- Holds a round five-pin plug on the side of a linear axis. One each, 300 a year.
- Datum: the plug's axis.
- Plug: M16 x 0.75 thread, 6.5 mm long behind a 20 mm flange, with one flat 7.4 mm from the axis, facing down. Its ring nut is 19 mm across and 2.5 mm thick.
- The plate lies on a block 27.5 mm wide, over a 20 mm hole that takes the nut.
- Two M2.5 button screws, heads 4.7 mm across, pass through into the housing 15 mm above and below the axis.
- A marking tag begins 18.7 mm above the axis.
- The plug must not turn when a cable is screwed on. Hand forces only, indoors.

The nut has to sit behind the plug's flange, but the block's hole is too wide to grip, so a thin plate bridges it. Sheet of 1.5 mm leaves 6.5 - 1.5 - 2.5 = 2.5 mm of thread beyond the nut.

The hole is 16.4 mm in diameter with a flat 7.6 mm from the axis. The plug's round side has a radius of 8 mm and can't pass that flat, so the plug stays put when a cable is screwed on.

The plate is 22 mm wide, 1 mm more than the block's hole on each side. It is 36 mm high, which leaves 3 mm beyond the screws' centres and stays below the tag. Laser cutting makes the outline, the flat and all the holes in one go, without a tool. The plate is then tumbled to take off the burrs and painted black.

CAD program (CadQuery, mm):

```python
"""Connector plate."""

import math

import cadquery as cq

CLEARANCE = {2.5: 2.9, 3: 3.4, 4: 4.5, 5: 5.5, 6: 6.6}
PLUG_HOLE = 16.4
HOLE_FLAT = 7.6
PANEL_W = 22
PANEL_H = 36
PANEL_T = 1.5
PANEL_R = 1
PANEL_SCREW = 15

flat_x = math.sqrt((PLUG_HOLE / 2) ** 2 - HOLE_FLAT**2)

result = (
    cq.Workplane("XY")
    .box(PANEL_W, PANEL_H, PANEL_T, centered=(True, True, False))
    .edges("|Z")
    .fillet(PANEL_R)
    .faces(">Z")
    .workplane(origin=(0, 0, 0))
    .moveTo(-flat_x, -HOLE_FLAT)
    .threePointArc((0, PLUG_HOLE / 2), (flat_x, -HOLE_FLAT))
    .close()
    .cutThruAll()
    .pushPoints([(0, PANEL_SCREW), (0, -PANEL_SCREW)])
    .circle(CLEARANCE[2.5] / 2)
    .cutThruAll()
)
```
